- Under each arm of a 146 g indoor drone, two 0.8 mm motor leads need cover, and the arm needs something to land on.
- Datum: motor axis at the arm's underside; x outward, z up. The floor is at z −13.6.
- Arm: 8 mm wide, x −6.7 to −46.7. Free 4.8 mm hole at x −26.7, with a 6.2 mm counterbore from z 7.0 to 7.8.
- A hollow pin at x −10.7 opens downward with a 3.1 mm bore.
- Motor socket: 9.9 mm bore, open below, shoulder at z 2.4. The leads come down through it and must leave at the arm's inner end.
- Loads: 1.4 N when the drone rests on one foot; sideways knocks on landing.
- Must come off by hand for a motor change.
- 80,000 a year.

One ABS moulding does both jobs: a trough for the leads and a foot at its outer end.

The trough is 8.8 mm wide and 3.2 deep, with 1.1 mm walls and floor, so 2.1 mm of height is left for the 0.8 mm leads. It runs the arm's length and is slotted at the inner end to let them out.

A split peg snaps into the arm's free hole. Its barbs are ramped, so a pull releases it. The leads pass side by side through the peg's slot.

A second peg, 3.14 mm, presses into the pin's 3.1 mm bore and takes knocks close to the foot. These two pegs locate the part. A third tight fit would fight them, so the 9.5 mm spigot in the motor socket has 0.4 mm of play and bears only in a knock.

The foot is a curved blade, 1 mm thick at the floor and thicker toward the trough. The curve stiffens it for little mass.

CAD program (FreeCAD, mm):

```python
"""Foot. The lead trough under a beam, with the landing foot at its outer end.

The origin is on the motor axis at the floor, so the arm's underside, the brief's datum, is at z = 13.6 here.
"""

import math

import FreeCAD as App
import Part
from FreeCAD import Vector

DRAFT = 1.0
PITCH = 8.0
PIN_HOLE = 4.8
PIN_SINK = 0.8
BEAM_H = 7.8
BEAM_HOLES = 5
PIN_L = 15.5
BARB = 0.3
FIRST_HOLE = 10.7
ARM_HOLES = [-FIRST_HOLE - k * PITCH for k in range(BEAM_HOLES)]
FOOT_H, TROUGH_H, TROUGH_W, TROUGH_WALL, TROUGH_END_D = 10.4, 3.2, 8.8, 1.1, 13.2
BEAM_Z = FOOT_H + TROUGH_H
LUG_Z = BEAM_Z + BEAM_H
MOTOR_Z = 17.0
LEAD_D, LEAD_SLOT = 0.8, 2.0
FOOT_STUD_D, FOOT_STUD_H, SPIGOT_D, LEAD_LANE = 3.14, 5.0, 9.5, 2.3


def turned(*profile):
    """A solid of revolution about z from (radius, z) corners."""
    points = [Vector(x, 0, z) for x, z in profile]
    face = Part.Face(Part.makePolygon(points + points[:1]))
    return face.revolve(Vector(0, 0, 0), Vector(0, 0, 1), 360)


def tapered(outline, z0, z1, draft=DRAFT):
    """An outline raised or sunk from z0 to z1, narrowing by the draft. The outline is a function of its inset."""
    inset = abs(z1 - z0) * math.tan(math.radians(draft))
    start = outline(0).translated(Vector(0, 0, z0))
    end = outline(inset).translated(Vector(0, 0, z1))
    return Part.makeLoft([start, end], True, True)


def oblong(w, l, at=(0, 0)):
    x, y = at
    points = [
        Vector(x - w / 2, y - l / 2, 0),
        Vector(x + w / 2, y - l / 2, 0),
        Vector(x + w / 2, y + l / 2, 0),
        Vector(x - w / 2, y + l / 2, 0),
    ]
    return Part.makePolygon(points + points[:1])


def barbs():
    """Two barbs for a pin hole's upper counterbore. They are oval, so that they pass as their legs close, and ramped, so that they let go."""
    r, shoulder = PIN_HOLE / 2, BEAM_H - PIN_SINK
    lips = turned((1.8, shoulder - 0.15), (r - 0.1, shoulder - 0.15), (r + BARB, shoulder + 0.25), (r + BARB, shoulder + 0.3), (r - 0.15, PIN_L / 2), (1.8, PIN_L / 2))
    ellipse = Part.Ellipse(Vector(0, r + BARB + 0.03, 0), Vector(r - 0.05, 0, 0), Vector(0, 0, 0))
    oval = Part.Face(Part.Wire([ellipse.toShape()])).extrude(Vector(0, 0, BEAM_H))
    return lips.common(oval)


def trough_outline(inset):
    side, end, fillet = TROUGH_W / 2 - inset, TROUGH_END_D / 2 - inset, 3 + inset
    x = ARM_HOLES[-1]
    # fillet between the straight side and the round end
    centre = Vector(-math.sqrt((end + fillet) ** 2 - (side + fillet) ** 2), side + fillet, 0)
    on_side = Vector(centre.x, side, 0)
    on_end = centre * (end / (end + fillet))
    middle = centre + (on_side + on_end - centre * 2).normalize() * fillet

    def opposite(p):
        return Vector(p.x, -p.y, 0)

    curves = [
        Part.LineSegment(Vector(x, side, 0), on_side),
        Part.Arc(on_side, middle, on_end),
        Part.Arc(on_end, Vector(end, 0, 0), opposite(on_end)),
        Part.Arc(opposite(on_end), opposite(middle), opposite(on_side)),
        Part.LineSegment(opposite(on_side), Vector(x, -side, 0)),
        Part.Arc(Vector(x, -side, 0), Vector(x - side, 0, 0), Vector(x, side, 0)),
    ]
    return Part.Wire([c.toShape() for c in curves])


r, floor, spigot = TROUGH_END_D / 2, FOOT_H + TROUGH_WALL, SPIGOT_D / 2
blade = turned((r - 1.6, 0), (r - 0.6, 0), (r - 0.4, 0.4), (r - 0.15, floor), (r - 2.1, floor))
corners = [(r, 0), (4.3, 0), (2.9, FOOT_H - 1.8), (-1, FOOT_H + 0.3), (-1, floor), (r, floor), (r, 0)]
side_view = Part.Face(Part.makePolygon([Vector(x, -r - 1, z) for x, z in corners])).extrude(Vector(0, 2 * (r + 1), 0))
rounded = [Vector(x, 0, z) for x, z in corners[1:3]]
side_view = side_view.makeFillet(1.2, [e for e in side_view.Edges if any(e.CenterOfMass.distanceToPoint(p) < 0.01 for p in rounded)])
blade = blade.common(side_view)

foot = tapered(trough_outline, BEAM_Z, FOOT_H)
foot = foot.fuse(blade).removeSplitter()
foot = foot.cut(tapered(lambda inset: trough_outline(TROUGH_WALL + inset), BEAM_Z, floor))
# split peg that snaps into the beam's middle hole; the leads pass through its slot
foot = foot.fuse(tapered(lambda inset: oblong(6 - 2 * inset, TROUGH_W - TROUGH_WALL - 2 * inset, at=(ARM_HOLES[2], 0)), floor, BEAM_Z))
peg = turned((0, 0), (PIN_HOLE / 2, 0), (PIN_HOLE / 2 - 0.07, PIN_L / 2 - 0.3), (PIN_HOLE / 2 - 0.25, PIN_L / 2), (0, PIN_L / 2))
peg = peg.fuse(barbs())
foot = foot.fuse(peg.translated(Vector(ARM_HOLES[2], 0, BEAM_Z))).removeSplitter()
# spigot in the motor socket, with 0.4 of play: the two pegs alone locate the trough, and the spigot bears only in a knock
foot = foot.fuse(turned((3.5, floor), (r - 0.5, floor), (r - 0.5, BEAM_Z), (spigot, BEAM_Z), (spigot, BEAM_Z + 1.7), (spigot - 0.2, BEAM_Z + 2), (3.6, BEAM_Z + 2))).removeSplitter()
foot = foot.cut(tapered(lambda inset: oblong(-2 * ARM_HOLES[2] - 2 * inset, LEAD_SLOT - 2 * inset, at=(ARM_HOLES[2], 0)), LUG_Z, floor, 0.6))
foot = foot.cut(tapered(lambda inset: oblong(r - 2 * inset, 2 * LEAD_LANE + LEAD_D + 0.2 - 2 * inset, at=(-r / 2, 0)), MOTOR_Z, floor, 0.6))
# second peg, pressed into the outermost pin's bore: it takes a knock on the foot, and a lead passes on each side of it
stud_r, stud_top = FOOT_STUD_D / 2, BEAM_Z + FOOT_STUD_H
stud = turned((0, floor), (stud_r + 0.02, floor), (stud_r, BEAM_Z), (stud_r - 0.01, stud_top - 0.5), (stud_r - 0.35, stud_top), (0, stud_top))
foot = foot.fuse(stud.translated(Vector(ARM_HOLES[0], 0, 0))).removeSplitter()

result = foot
Part.show(result)
```
